A physician works a mouse and lays down papers on this shelf, at standing height on a hospital cart. It rests on a steel bracket whose top plate is 150 mm wide and runs 239 mm forward from the column's face.

Four M5 screws come up through the plate, 58 mm either side of the centre line, 49 and 219 mm forward of the column. They reach 8 mm above it.

A swinging arm passes 28 mm above the plate, and the shelf must stay below it. Keep it within 500 mm of width and 280 mm forward of the column, and off the column itself. Design for 50 N anywhere, including the outer ends. The top is wiped with disinfectant many times a day, so it must have no gaps or sharp edges. Volume: 100 a year.

At 100 a year I avoid a tool and rout the shelf from solid ABS plate, then paint it. It measures 468 x 264 x 25 mm, which leaves 3 mm under the arm.

Solid, it would weigh over 3 kg. Two pockets of 128 x 224 mm, 17 mm deep, are routed from below and take out about 1 kg. They leave an 8 mm top and a 20 mm rim. The middle 172 mm stays solid, so the shelf rests on full thickness over the bracket.

With 50 N on an outer end, the section at the pocket's inner edge sees 50 x 148 / 6,000 mm³ = 1.2 MPa, which is small for ABS.

Four blind holes, 6.4 mm wide and 12 mm deep, take threaded inserts for the screws and leave the top unbroken. The usual M5 insert for plastic needs that width: a 6 mm hole would be 0.4 mm too narrow. Corners have a 22 mm radius, and the upper edge 3 mm, for wiping.

The part in build123d (millimetres):

```python
"""Shelf. z = 0 is its underside, on the bracket's plate; -Y is forward, and the column's face lies at y = 209."""

from typing import NamedTuple
from build123d import *

SHELF_W = 468
SHELF_YS = (-64, 200)
SHELF_T = 25
SHELF_R = 22
SHELF_EDGE = 3
SHELF_SCREWS = [(x, y) for x in (-58, 58) for y in (-10, 160)]
UP = (0, 0, 1)
PITCH = {3: 0.5, 4: 0.7, 5: 0.8, 6: 1, 8: 1.25, 12: 1.75}
CUT = Mode.SUBTRACT


class Bore(NamedTuple):
    """A hole from at, along into. kind: drill, ream or tap; sink: the diameter of its countersink or lead-in; fine: a fine thread's pitch."""
    at: tuple
    into: tuple
    d: float
    depth: float
    kind: str = "drill"
    blind: bool = False
    sink: float = 0
    fine: float = 0

    @property
    def pitch(self):
        return self.fine or PITCH[self.d]


def rounded(w, h, r=0.0, u=0.0, v=0.0):
    """A rectangle with round corners; it is a slot when r is half its smaller side."""
    with BuildSketch() as sketch, Locations((u, v)):
        if 2 * r >= min(w, h):
            SlotOverall(max(w, h), min(w, h), rotation=90 * (h > w))
        else:
            RectangleRounded(w, h, r) if r else Rectangle(w, h)
    return sketch.sketch.face()


def drill(holes):
    """Cuts the holes. A blind thread is drilled three pitches deeper, a dowel's hole 1 mm."""
    tools = []
    for h in holes:
        mouth = Plane(h.at, z_dir=h.into)
        tools.append(Solid.make_cylinder(h.d / 2, h.depth + (1 if h.blind else 1.5), mouth.offset(-1)))
        if h.kind == "tap" and h.blind:
            tools.append(Solid.make_cylinder((h.d - h.pitch) / 2, h.depth + 3 * h.pitch, mouth))
        if h.kind == "ream" and h.blind and h.d < 10:
            tools.append(Solid.make_cylinder(h.d / 2 - 0.1, h.depth + 1, mouth))
        if h.sink:
            tools.append(Solid.make_cone(h.sink / 2 + 0.2, h.d / 2 - 0.2, (h.sink - h.d) / 2 + 0.4, mouth.offset(-0.2)))
    add(tools, mode=CUT)


SHELF_POCKETS = [(k * 150, sum(SHELF_YS) / 2, 128, 224) for k in (-1, 1)]
SHELF_POCKET_H = 17


def shelf_holes():
    return [Bore((*at, 0), UP, 6.4, 12, blind=True) for at in SHELF_SCREWS]  # for M5 inserts


with BuildPart() as p:
    extrude(rounded(SHELF_W, SHELF_YS[1] - SHELF_YS[0], SHELF_R, 0, sum(SHELF_YS) / 2), SHELF_T)
    fillet(p.faces().sort_by(Axis.Z)[-1].edges(), SHELF_EDGE)
    extrude([rounded(w, d, 12, x, y) for x, y, w, d in SHELF_POCKETS], SHELF_POCKET_H, mode=CUT)
    drill(shelf_holes())

result = p.part
```
